- Joins a laser head to the swivel below it and lets the head pitch by ±1°.
- Datum: the pitch axis and the centre plane; x forward.
- Head: flat underside 8.5 mm above the axis, M3 threads 6.5 mm deep at x ±8.5, y ±22.5.
- Swivel: 33 mm wide, 35 mm long, its top 4 mm above the axis.
- Two shoulder screws, 5 mm across, stand out of the swivel at y ±16. Their 8 mm heads begin at y ±24.
- On the +y side a 1 mm washer is let into the swivel and ends at y 17, and a wave spring 2.5 mm high presses with 30 N under the screw's head.
- Base: 8.5 mm below the axis.
- Three M3 screws with 5.5 mm heads must drop out of the head at x 21, y -20, 5 and 20.
- Carries about 20 N. No play allowed.
- 200 yearly.

Both pivot holes must share one line, so the yoke is one milled block of 6061 with the 5 mm hole run through both cheeks. It is 56 mm wide. A 34 mm slot clears the swivel by 0.5 mm a side and leaves cheeks 11 mm thick under a 3 mm web.

The +y cheek has a counterbore 6.5 mm deep, which leaves exactly 2.5 mm for the wave spring under the screw's head. The spring pushes that cheek onto the washer and so takes out the end play. The other counterbore is 4.4 mm deep and leaves 0.4 mm under its head, so the two sides do not fight.

The underside lies 7.5 mm below the axis, 1 mm above the base. The four fixing screws sit in deep counterbores, with 6.5 mm of metal above their heads. A notch in the front edge, back to x 17, lets the three M3 heads out.

CAD program (CadQuery, mm):

```python
"""Yoke."""

import cadquery as cq

CLEAR = {2.5: 2.7, 3: 3.4, 4: 4.5}
CBORE = {2.5: 4.8, 3: 6, 4: 7.5}
HEAD_Z = 27
PIVOT_Z = 18.5
PIVOT_D = 5
YOKE_W, YOKE_WEB, YOKE_TOP = 56, 3, HEAD_Z - PIVOT_Z
YOKE = [(-13, -7.5), (6, -7.5), (19, 7.5), (19, YOKE_TOP), (-13, YOKE_TOP)]
PIVOT_CBORE, PIVOT_SINK = 8.5, 4.4
PIVOT_Y = 16
PIVOT_SHOULDER = 8
PIVOT_WASHER_T = 1
PIVOT_SPRING_H = 2.5
YOKE_GAP, PIVOT_SPRING_SINK = PIVOT_Y + PIVOT_WASHER_T, YOKE_W / 2 - PIVOT_Y - PIVOT_SHOULDER + PIVOT_SPRING_H
YOKE_SCREWS = [(x, y) for x in (-8.5, 8.5) for y in (-22.5, 22.5)]
YOKE_SEAT = 2

YOKE_NOTCH = (17, -25, 27, 25, 3.5)  # lets the head's three M3 screws drop out

body = cq.Workplane("XZ").polyline(YOKE).close().extrude(YOKE_W / 2, both=True)

gap = (
    cq.Workplane("XY", origin=(0, 0, YOKE_TOP - YOKE_WEB))
    .rect(2 * YOKE_W, 2 * YOKE_GAP)
    .extrude(-YOKE_W)
)

x0, y0, x1, y1, r = YOKE_NOTCH
notch = (
    cq.Workplane("XY")
    .center((x0 + x1) / 2, (y0 + y1) / 2)
    .rect(x1 - x0, y1 - y0)
    .extrude(YOKE_TOP)
    .edges("|Z")
    .fillet(r)
)

# The XZ workplane's normal is -Y
near = cq.Workplane("XZ", origin=(0, -YOKE_W / 2, 0))
far = cq.Workplane("XZ", origin=(0, YOKE_W / 2, 0))
pivot = far.circle(PIVOT_D / 2).extrude(YOKE_W)
pivot_cbore = near.circle(PIVOT_CBORE / 2).extrude(-PIVOT_SINK)
pivot_spring = far.circle(PIVOT_CBORE / 2).extrude(PIVOT_SPRING_SINK)

seat = cq.Workplane("XY", origin=(0, 0, YOKE_SEAT)).pushPoints(YOKE_SCREWS)
screws = seat.circle(CLEAR[3] / 2).extrude(YOKE_TOP)
screw_heads = seat.circle(CBORE[3] / 2).extrude(-PIVOT_Z)

result = (
    body.cut(gap)
    .cut(notch)
    .cut(pivot)
    .cut(pivot_cbore)
    .cut(pivot_spring)
    .cut(screws)
    .cut(screw_heads)
)
```
